We need the top member of a 600 mm wide window frame, 60,000 a year. Measure down from the frame's top edge and out from its room face.

The jambs stop 4.5 mm down. Each has a web and edges within 5 mm of the frame's side, and a fin 10 to 11.7 mm out that reaches 33 mm in from the side. Each offers two 2.8 mm screw holes, 6.4 mm from the side, 14.5 and 37.2 mm out.

The shut sash starts 18.5 mm down and lies 19 to 40 mm out. It can be set 1.5 mm higher or lower, and stands up to 3 mm farther out while closing. A 7 mm wide seal, its middle 23 mm down, must sit with its back 4 mm from the sash. Its foot has a 2 mm neck, 1 mm long, and an arrowhead 3.6 wide and 1.7 deep. With wind pressing the sash in, it bears on the head with up to 0.25 N/mm.

Rain must not run in over the sash. Total depth: 50 mm at most.

One constant section does every job here except meeting the jambs, so this is a 6063-T6 extrusion, sawn to 600, routed at the ends, drilled and powder coated.

The web is 1.4 mm, thickened to 2 mm over the 10 mm next to the room, and ends 4.5 mm down, where the jambs butt. A 2 mm band and fin hang from it and carry the seal's groove: a 2.4 mm mouth that the arrowhead snaps through, with a 4.4 mm cavity behind. The groove's face is 15 mm out, 4 from the sash.

At each end the fin is cut away for 33.3 mm and everything below the web for 5.3 mm. That leaves 0.3 mm at the jambs for sealant, and the jambs' fins lie on the back of the band. Two 3.8 mm holes at each end match the jambs' screw holes.

The drip leg reaches 20 mm down, 1.5 past the sash's top edge. With the sash set lowest it only comes level with that edge; the seal, its middle still 3 mm below the edge, then has to keep out what the wind drives in. Its nose flares 1 mm outward; with the sash set highest and 3 mm out, about 0.4 mm stays clear. Overall depth is 45 mm.

CAD program (CadQuery, mm):

```python
"""Head, drawn upside down: z counts down from the frame's top edge, y out from its room face and x from its middle."""

import cadquery as cq

SIZE, DEPTH = 600, 44
HALF = SIZE / 2
WALL = 1.4
EDGE_R = 0.4
SEAM = 0.3  # play at the notched corners, filled with silicone
PILOT = 2.8
CLEAR = 3.8
SILL_LIP, SILL_BAND, SILL_FIN = 4.5, 13, 28.5  # where each step of head and sill ends
JAMB_LIP = 5
JAMB_FIN = 33
FIN_Y, FIN_T = 10, 2  # the fins lie this far out from the room face; the head's is this thick
BAND_Y = FIN_Y - FIN_T  # the jambs' fins bed on the back of the band
DRIP = 20
DRIP_KNEE, DRIP_OUT, DRIP_TIP = 13, 1, 1  # the drip's nose flares out, clear of the closing sash with all its stays' play
PORT_U = JAMB_LIP + PILOT / 2
JAMB_PORTS = [(y, PORT_U) for y in (14.5, 37.2)]
SEAL_W = 7
SEAL_Y = FIN_Y + 5
SILL_SEAL = SILL_FIN - 2


def head_section():
    """The web with its lip and drip, and the band and fin that carry the seal."""
    middle = SILL_SEAL - SEAL_W / 2
    fin_back = FIN_Y + FIN_T
    outline = cq.Wire.makePolygon(
        [
            cq.Vector(y, u)
            for y, u in [
                # lip and the web's upper side, as mounted
                (0, 0),
                (WALL, 0),
                (WALL, SILL_LIP - FIN_T),
                (FIN_Y, SILL_LIP - FIN_T),
                (FIN_Y, SILL_LIP - WALL),
                (DEPTH - WALL, SILL_LIP - WALL),
                # drip
                (DEPTH - WALL, 0),
                (DEPTH, 0),
                (DEPTH, DRIP_KNEE),
                (DEPTH + DRIP_OUT, DRIP),
                (DEPTH + DRIP_OUT - DRIP_TIP, DRIP),
                (DEPTH - WALL, DRIP_KNEE),
                (DEPTH - WALL, SILL_LIP),
                # back of the band and fin
                (FIN_Y, SILL_LIP),
                (FIN_Y, SILL_BAND),
                (fin_back, SILL_BAND + 0.3),
                # seal groove
                (fin_back, SILL_SEAL - SEAL_W),
                (SEAL_Y, SILL_SEAL - SEAL_W),
                (SEAL_Y, middle - 1.2),
                (SEAL_Y - 1, middle - 1.2),
                (SEAL_Y - 1, middle - 2.2),
                (fin_back, middle - 2.2),
                (fin_back, middle + 2.2),
                (SEAL_Y - 1, middle + 2.2),
                (SEAL_Y - 1, middle + 1.2),
                (SEAL_Y, middle + 1.2),
                (SEAL_Y, SILL_SEAL),
                (fin_back, SILL_SEAL),
                # front of the fin and band
                (fin_back, SILL_FIN),
                (FIN_Y, SILL_FIN),
                (FIN_Y, SILL_BAND + 1.9),
                (BAND_Y, SILL_BAND + 1.3),
                (BAND_Y, SILL_LIP),
                (0, SILL_LIP),
            ]
        ],
        close=True,
    )
    # the small step on the web's upper side, as mounted, stays sharp
    corners = [
        v
        for v in outline.Vertices()
        if not (abs(v.X - FIN_Y) < 0.01 and v.Y < SILL_LIP - WALL / 2)
    ]
    return cq.Sketch().face(outline.fillet2D(EDGE_R, corners))


FIN_END, BAND_END = (HALF - u - SEAM for u in (JAMB_FIN, JAMB_LIP))
END_NOTCHES = [(FIN_END, HALF, BAND_Y, SEAL_Y, SILL_BAND), (BAND_END, HALF, 0, DEPTH + DRIP_OUT, SILL_LIP)]
CORNER_HOLES = [(end * (HALF - u), y) for end in (-1, 1) for y, u in JAMB_PORTS]

member = cq.Workplane("YZ", origin=(-HALF, 0, 0)).placeSketch(head_section()).extrude(SIZE)

# The band's back keeps square corners, so that the jambs' fins lie tight on it.
jamb_bed = cq.Workplane("XY", origin=(-HALF, FIN_Y, SILL_LIP)).box(
    SIZE, FIN_T, SILL_BAND - SILL_LIP, centered=False
)
member = member.cut(jamb_bed)

for x0, x1, y0, y1, floor in END_NOTCHES:
    x, y = (x0 + x1) / 2, (y0 + y1) / 2
    notch = (
        cq.Workplane("XY", origin=(0, 0, floor))
        .pushPoints([(-x, y), (x, y)])
        .rect(x1 - x0, y1 - y0)
        .extrude(SILL_FIN)
    )
    member = member.cut(notch)

holes = (
    cq.Workplane("XY", origin=(0, 0, SILL_LIP - WALL))
    .pushPoints(CORNER_HOLES)
    .circle(CLEAR / 2)
    .extrude(WALL)
)

result = member.cut(holes)
```
